- Job: ties a toothed belt to the underside of a sliding yoke, which pushes printed cassettes onto a tray.
- Datum: the belt's centreline on the yoke's flat underside.
- Belt: 2 mm pitch, 6 mm wide. Its smooth back lies against the yoke and its teeth face down.
- Yoke: two M3 threads, 6.5 mm to each side of the centreline.
- Room: the belt's lower run passes 12 mm below the upper one. A fixed wall stands 13 mm to one side of the centreline. On the other side, 13.5 mm from it, are the M3 button screws that hold the yoke to its carriage, on washers 7 mm wide and 0.5 mm thick. The screw heads need room too.
- Load: 5 N along the belt in use, 9.4 N when the motor stalls.
- Dry indoor air; 400 a year.

The belt has to be held against 9.4 N at most, so friction under two M3 screws is ample and no tooth profile is needed. A flat plate does it: 2 mm steel DC01, laser-cut and zinc-plated, 14 mm along the belt and 20 mm across.

The 3.4 mm holes stand 13 mm apart. Their inner edges are 4.8 mm from the centreline and the belt's edges 3 mm, so the screws pass beside the belt without cutting into it.

At 10 mm from the centreline the plate stays 3 mm clear of the wall. On the other side the carriage screws' heads, 5.7 mm wide, begin at 13.5 - 2.85 = 10.65 mm, so 0.65 mm is left there and the plate can't grow that way. Their washers reach in to 10 mm, but are thinner than the belt and so end above the plate. With button heads 1.65 mm high it takes less than 4 mm of the 12 mm between the runs. The plate is symmetrical, so it can't be fitted the wrong way round.

The part in CadQuery (millimetres):

```python
"""Belt clamp: x along the belt, y across it from its centreline. z = 0 is the lower face, under the screw heads; the face at z = 2 presses on the belt's teeth."""

import cadquery as cq

CLEAR = {2.5: 2.9, 3: 3.4, 4: 4.5, 5: 5.5, 6: 6.6}

CLAMP_SCREWS = [(0, -13 / 2), (0, 13 / 2)]

clamp = (
    cq.Workplane("XY")
    .rect(14, 20)
    .extrude(2)
    .edges("|Z")
    .fillet(2)
    .faces(">Z")
    .workplane(origin=(0, 0, 2))
    .pushPoints(CLAMP_SCREWS)
    .hole(CLEAR[3])
)

result = clamp
```
